Frame for a 180 W enclosed motor, 30,000 a year. Sizes run from shaft axis and mid-length, drive end positive.

Steel stator core: 96.14 mm diameter, 56 long, centred, entering from the drive end. It must not turn under 5 N m at -20 to 100 °C.

End shields at ±52: spigots 96.95 mm (drive) and 94.95 (fan); three M5 screws each, radius 55.5, at 30°, 150° and 270° (fan end, 270°: 54.5).

Feet below or on either side: faces at 45, M5 at ±36.5 across and ±18 along, ring pilots 11.62/8.6 x 0.8 mm.

Terminal box: face 59 up, M4 on a 56 mm square centred at +10; six leads rise inside.

Terminal board: seat 62 up, M4 at -3 and +13; earth M4 at +1, 21 sideways. Another M4 earth outside.

Rating plate: 59.8 sideways, 2.5 mm rivets at ±27.5.

Fan air running lengthwise removes 80 W. The fan's cowl laps the fan end by 1 mm; its inside reaches 60.4 mm below the axis. Hosed, dusty.

The frame has to grip the stator hot and cold, shed 80 W and take feet on three sides. Die-cast A380 conducts heat well and fills thin fins, and 30,000 a year pays for a die with four slides.

The fins are 1.6 mm thick at the tip and 9.6 mm apart. Those on each side stand parallel to that slide's pull, and the air runs along them.

The stator seat is bored to 96 mm, 0.14 mm tight. At 100 °C aluminium outgrows steel by 9.8e-6 × 96 × 80 = 0.075 mm, which leaves 0.065 mm of grip. At -20 °C the 3.5 mm wall sees about (0.14 / 96 + 9.8e-6 × 40) × 71,000 = 131 MPa, against a yield of about 160 MPa. Inside the terminal box's neck the wall is only 3 mm, and the same pull makes about 131 × 3.5 / 3 = 153 MPa there, close to yield. Only about 1 mm remains where the foot-screw holes end. Both places need a test.

The fan end is bored to 95 mm, so a 0.5 mm step stops the core. One chucking for all bores keeps stator and shields on one axis. The bottom pads are milled true to it.

With the feet on the rating plate's side, one of them covers the outside earth there: its end comes within 1 mm of the screw's axis, where a 9 mm washer needs 4.5 mm. So a second earth block with an M4 thread stands on the opposite side, 44.2 mm sideways, 36 up and at +30.5. One of the two stays free wherever the feet go.

The model, in CadQuery:

```python
"""Housing. The origin is on the shaft axis at mid-length; z points to the drive end and y up."""

from math import cos, hypot, radians, sin, sqrt, tan
import cadquery as cq

DRAFT = 1.5
CORE_DRAFT = 3
STOCK = 0.5
TAP_DRILL = {4: 3.3, 5: 4.2}
RUN_OUT = 1.5
BARREL_R, HALF_L = 51.5, 52
DRIVE_BORE, STATOR_BORE, FAN_BORE = 97, 96, 95
FIN_PITCH, FIN_T, FIN_END, CROWN_R = 9.6, 1.6, 50, 135
FIN_REACH = {0: 58.5, 90: 59.5, 180: 58.5, 270: 59.5}  # by side, from the top
LUG_ANGLE, LUG_CIRCLE, LUG_REACH, LUG_W, LUG_L = 30, 111, 61, 12, 10
LUG_INSET = 1  # of the fan end's bottom lug: it clears the cowl, and the shield takes its screws one way up only
PAD_AT, PAD_FROM, PAD_W, PAD_SPAN, PAD_PITCH = 45, 28.5, 15, 73, 36
PAD_THREAD, RIVET_DEPTH = 8.5, 7
GROOVE_OD, GROOVE_ID, GROOVE_H = 12, 8, 1.2
PILOT_OD = 11.7
EARTH_AT, EARTH_Y, EARTH_Z, EARTH_W = 44.2, 36, 30.5, 11
NECK_W, NECK_TOP, NECK_Z = 69, 59, 10
OPENING, LAND_AT, NECK_SCREWS, NECK_THREAD = 60, 22.5, 56, 9.5
WINDOW_W, WINDOW_L, WINDOW_Z = 40, 11, 33.5
BOARD_Z, BOARD_SEAT, BOARD_THREAD, BOARD_POST_D = 5, 62, 8.5, 8
INNER_EARTH_X, INNER_EARTH_Z, INNER_EARTH_THREAD, EARTH_POST_D = 21, 1, 11, 10
CORE_L = 56
STUD_PITCH = 16
PLATE_AT = 59.8
RIVET_D = 2.5
RIVET_PITCH = 55


def slope(degrees):
    return tan(radians(degrees))


def polar(r, degrees):
    return r * cos(radians(degrees)), r * sin(radians(degrees))


def crowned(reach, place):
    """How far the arc over the fin tips stands out, at a place beside its middle."""
    return reach - CROWN_R + sqrt(CROWN_R**2 - place**2)


def turned(points):
    """Revolves an outline of (r, z) about Z."""
    return cq.Workplane("XZ").polyline(points).close().revolve(360, (0, 0, 0), (0, 1, 0))


def placed(body, mouths):
    """Copies of a body, one at each location."""
    return cq.Workplane().newObject([body.val().moved(mouth) for mouth in mouths])


def pad(width, length, radius, amount, taper=0):
    """Extrudes a rounded rectangle."""
    outline = cq.Sketch().rect(width, length).vertices().fillet(radius).reset()
    return cq.Workplane().placeSketch(outline).extrude(amount, taper=taper)


def boss(diameter, height, taper=CORE_DRAFT):
    """A drafted boss, or with a negative taper a core pin, that hangs below z = 0."""
    return cq.Workplane(obj=cq.Solid.makeCone(
        diameter / 2 + height * slope(taper), diameter / 2, height, cq.Vector(0, 0, -height)))


def tapped_hole(size, depth):
    """What drill and tap take away below z = 0."""
    core = TAP_DRILL[size] / 2
    return turned([(0, 0), (size / 2, 0), (size / 2, -depth), (core, -depth), (core, -depth - RUN_OUT), (0, -depth - RUN_OUT)])


def plain_hole(diameter, depth):
    return cq.Workplane().circle(diameter / 2).extrude(-depth)


def lug_places(inset):
    return [polar(LUG_CIRCLE / 2 - less, a) for a, less in ((LUG_ANGLE, 0), (180 - LUG_ANGLE, 0), (270, inset))]


def opening():
    """The passage through neck and box floor: a square whose corners give way to four screws."""
    a, b = OPENING / 2, LAND_AT
    points = [(a, b), (b, b), (b, a), (-b, a), (-b, b), (-a, b),
              (-a, -b), (-b, -b), (-b, -a), (b, -a), (b, -b), (a, -b)]
    return (
        cq.Sketch()
        .polygon([*points, points[0]])
        .vertices(cq.selectors.BoxSelector((-b - 1, -b - 1, -1), (b + 1, b + 1, 1)))
        .fillet(5)
        .reset()
        .vertices("<X or >X or <Y or >Y")
        .fillet(2)
        .reset()
    )


def neck_plane(x, z, y=NECK_TOP):
    return cq.Location(cq.Plane((x, y, z), (1, 0, 0), (0, 1, 0)))


def side_plane(x, y, z):
    return cq.Location(cq.Plane((x, y, z), (0, 1, 0), (1, 0, 0)))


def about_z(side, z=0):
    return cq.Location((0, 0, z), (0, 0, 1), side)


def offset(mouths, distance):
    return [mouth * cq.Location((0, 0, distance)) for mouth in mouths]


PAD_MOUTHS = [about_z(side) * side_plane(PAD_AT, i * PAD_SPAN / 2, j * PAD_PITCH / 2)
              for side in (0, 180, 270) for i in (-1, 1) for j in (-1, 1)]
SIDE_MOUTHS, FOOT_MOUTHS = PAD_MOUTHS[:8], PAD_MOUTHS[8:]
NECK_MOUTHS = [neck_plane(i * NECK_SCREWS / 2, NECK_Z + j * NECK_SCREWS / 2) for i in (-1, 1) for j in (-1, 1)]
BOARD_MOUTHS = [neck_plane(0, BOARD_Z + i * STUD_PITCH / 2, BOARD_SEAT) for i in (-1, 1)]
INNER_EARTH_MOUTH = neck_plane(INNER_EARTH_X, INNER_EARTH_Z, BOARD_SEAT)
POSTS = [(BOARD_MOUTHS, BOARD_POST_D), ([INNER_EARTH_MOUTH], EARTH_POST_D)]
LUG_MOUTHS = [cq.Location(cq.Plane((x, y, end * HALF_L), (1, 0, 0), (0, 0, end)))
              for end, inset in ((-1, LUG_INSET), (1, 0)) for x, y in lug_places(inset)]
# One on either side, as a foot covers the earth on its own side
EARTH_MOUTHS = [about_z(side) * side_plane(EARTH_AT, y, EARTH_Z) for side, y in ((0, EARTH_Y), (180, -EARTH_Y))]
RIVET_MOUTHS = [side_plane(PLATE_AT, 0, i * RIVET_PITCH / 2) for i in (-1, 1)]
HOUSING_TAPS = [(PAD_MOUTHS, 5, PAD_THREAD), (NECK_MOUTHS, 4, NECK_THREAD), (BOARD_MOUTHS, 4, BOARD_THREAD),
                ([INNER_EARTH_MOUTH], 4, INNER_EARTH_THREAD), (EARTH_MOUTHS, 4, 6)]
HOUSING_PINS = [(SIDE_MOUTHS, 3.9, 10), (offset(FOOT_MOUTHS, STOCK), 3.9, 6), (NECK_MOUTHS, 3.25, 14.5),
                ([*BOARD_MOUTHS, *EARTH_MOUTHS], 3.2, 7), ([INNER_EARTH_MOUTH], 3.25, 13),
                (offset(LUG_MOUTHS, STOCK), 3.9, 9)]


def fin(side, place, tip, thickness, height=24):
    """A fin that its slide leaves upward, turned to its side of the housing."""
    end = HALF_L + STOCK
    foot = thickness / 2 + height * slope(DRAFT)
    return (
        cq.Workplane("XY", origin=(0, 0, -end))
        .transformed(rotate=(0, 0, side))
        .center(place, tip)
        .polyline([(-foot, -height), (foot, -height), (thickness / 2, 0), (-thickness / 2, 0)])
        .close()
        .extrude(2 * end)
    )


def lug_bars(inset):
    height = polar(LUG_CIRCLE / 2, LUG_ANGLE)[1]
    bars = (
        fin(90, height, LUG_REACH + 1, LUG_W, 30)
        .union(fin(180, 0, LUG_REACH + 1, LUG_W, 30))
        .union(fin(270, -height, LUG_REACH + 1, LUG_W, 30))
        .intersect(cq.Workplane().cylinder(4 * HALF_L, LUG_REACH))
    )
    if inset:
        bars = bars.intersect(cq.Workplane().box(200, 2 * (LUG_REACH - inset), 200))
    return (
        bars.edges("|Z")
        .filter(lambda e: hypot(e.Center().x, e.Center().y) > LUG_CIRCLE / 2)
        .fillet(1.5)
    )


def corner_block(reach, width):
    """A block on the barrel's diagonal, where two slides meet: each half is drafted for its own."""
    wedge = cq.Workplane("XY", origin=(0, 0, -50)).polyline([(0, 0), (100, 0), (100, 100)]).close().extrude(100)
    return (
        cq.Workplane(cq.Plane((PAD_FROM, PAD_FROM - 0.5, 0), (0, 1, 0), (1, 0, 0)))
        .center(reach / 2, 0)
        .rect(reach, width + 1)
        .extrude(reach - PAD_FROM, taper=DRAFT)
        .intersect(wedge)
        .mirror((1, -1, 0), (0, 0, 0), union=True)
        .edges("|Z")
        .edges(cq.selectors.NearestToPointSelector((reach, reach, 0)))
        .chamfer(1)
    )


CORED_BORE = [(DRIVE_BORE / 2 - 0.3, HALF_L + STOCK), (FAN_BORE / 2 - 1.1, -CORE_L / 2), (FAN_BORE / 2 - 0.3, -HALF_L - STOCK)]
HOUSING_BORE = [(DRIVE_BORE / 2, HALF_L + 1), (DRIVE_BORE / 2, CORE_L / 2 + 1.5), (STATOR_BORE / 2, CORE_L / 2),
                (STATOR_BORE / 2, -CORE_L / 2), (FAN_BORE / 2, -CORE_L / 2), (FAN_BORE / 2, -HALF_L - 1)]


def within(points):
    """The solid between Z and a line of (r, z)."""
    return turned([(0, points[0][1]), *points, (0, points[-1][1])])


def housing_lugs(end, inset):
    """The lugs of one end, with their sloping backs."""
    ring = [(BARREL_R - 2, HALF_L + 1), (BARREL_R - 2, HALF_L - LUG_L - 0.6),
            (LUG_REACH + 1, HALF_L - LUG_L), (LUG_REACH + 1, HALF_L + 1)]
    return lug_bars(inset).intersect(turned([(r, end * z) for r, z in ring]))


def housing_cores():
    """What slides and pins keep free."""
    passage = cq.Workplane().placeSketch(opening()).extrude(-20, taper=CORE_DRAFT)
    cores = placed(passage, [neck_plane(0, NECK_Z)]).cut(
        cq.Workplane().cylinder(2 * (HALF_L + STOCK), BARREL_R - 0.5))
    for mouths, d in POSTS:
        cores = cores.cut(placed(boss(d, 20), mouths))
    cores = (
        cores.union(placed(pad(WINDOW_W, WINDOW_L, 3, -20, CORE_DRAFT), [neck_plane(0, WINDOW_Z)]))
        .union(within(CORED_BORE))
        .union(placed(boss(GROOVE_OD, GROOVE_H, -10), SIDE_MOUTHS))
        .cut(placed(boss(GROOVE_ID, GROOVE_H, 10), SIDE_MOUTHS))
    )
    for mouths, d, depth in HOUSING_PINS:
        cores = cores.union(placed(boss(d, depth, -DRAFT), mouths))
    return cores


def housing_pads():
    pads = cq.Workplane().cylinder(2 * (HALF_L + STOCK), BARREL_R - 0.1)
    pads = pads.union(placed(pad(NECK_W + 1.3, NECK_W + 1.3, 2.5, 24, DRAFT), [neck_plane(0, NECK_Z, NECK_TOP - 24)]))
    for mouths, d in POSTS:
        pads = pads.union(placed(boss(d, BOARD_SEAT - NECK_TOP), mouths))
    corners = [about_z(side, z) for z in (-PAD_PITCH / 2, PAD_PITCH / 2) for side in (0, 90, 180, 270)]
    earth = corner_block(EARTH_AT, EARTH_W).intersect(cq.Workplane().box(200, 2 * (EARTH_Y + 6.5), 200))
    return (
        pads.union(placed(corner_block(PAD_AT, PAD_W), corners))
        .union(placed(pad(PAD_W - 1.5, PAD_W - 1.5, 1, STOCK, DRAFT), FOOT_MOUTHS))
        .union(earth.translate((0, 0, EARTH_Z)))
        .union(earth.translate((0, 0, EARTH_Z)).mirror("YZ"))
        .union(placed(pad(FIN_PITCH + 1, 6.5, 1, 10, DRAFT), offset(RIVET_MOUTHS, -10)))
    )


def housing_casting():
    fins = []
    for side, reach in FIN_REACH.items():
        for place in ((k - 3.5) * FIN_PITCH for k in range(8)):
            under_foot = side and abs(place) > PAD_FROM
            fins.append(fin(side, place, PAD_AT - 1 if under_foot else crowned(reach, place), FIN_T).val())
    return (
        cq.Workplane()
        .cylinder(2 * (HALF_L + STOCK), BARREL_R)
        .union(cq.Workplane().newObject(fins))
        .edges("|Z")
        .filter(lambda e: hypot(e.Center().x, e.Center().y) < BARREL_R + 0.1 and abs(e.Center().y) > 1)
        .fillet(0.8)
        .intersect(within([(40, -FIN_END - 1), (70, 1 - FIN_END), (70, FIN_END - 1), (40, FIN_END + 1)]))
        .edges()
        .filter(lambda e: e.Length() < 1.1 * FIN_T and hypot(e.Center().x, e.Center().y) > BARREL_R + 3)
        .fillet(2)
        .union(housing_pads())
        .union(housing_lugs(1, 0))
        .union(housing_lugs(-1, LUG_INSET))
        .cut(housing_cores())
    )


housing = (
    housing_casting()
    .intersect(cq.Workplane().box(200, 200, 2 * HALF_L))
    .cut(within(HOUSING_BORE))
    .cut(placed(cq.Workplane().box(PAD_W, PAD_W, STOCK, centered=(True, True, False)), FOOT_MOUTHS))
    .cut(placed(cq.Workplane().circle(PILOT_OD / 2).circle(GROOVE_ID / 2).extrude(-GROOVE_H), FOOT_MOUTHS))
    .cut(placed(plain_hole(5, LUG_L + 1), LUG_MOUTHS))
)
for mouths, size, depth in HOUSING_TAPS:
    housing = housing.cut(placed(tapped_hole(size, depth), mouths))
housing = housing.cut(placed(plain_hole(RIVET_D, RIVET_DEPTH), RIVET_MOUTHS))

result = housing
```
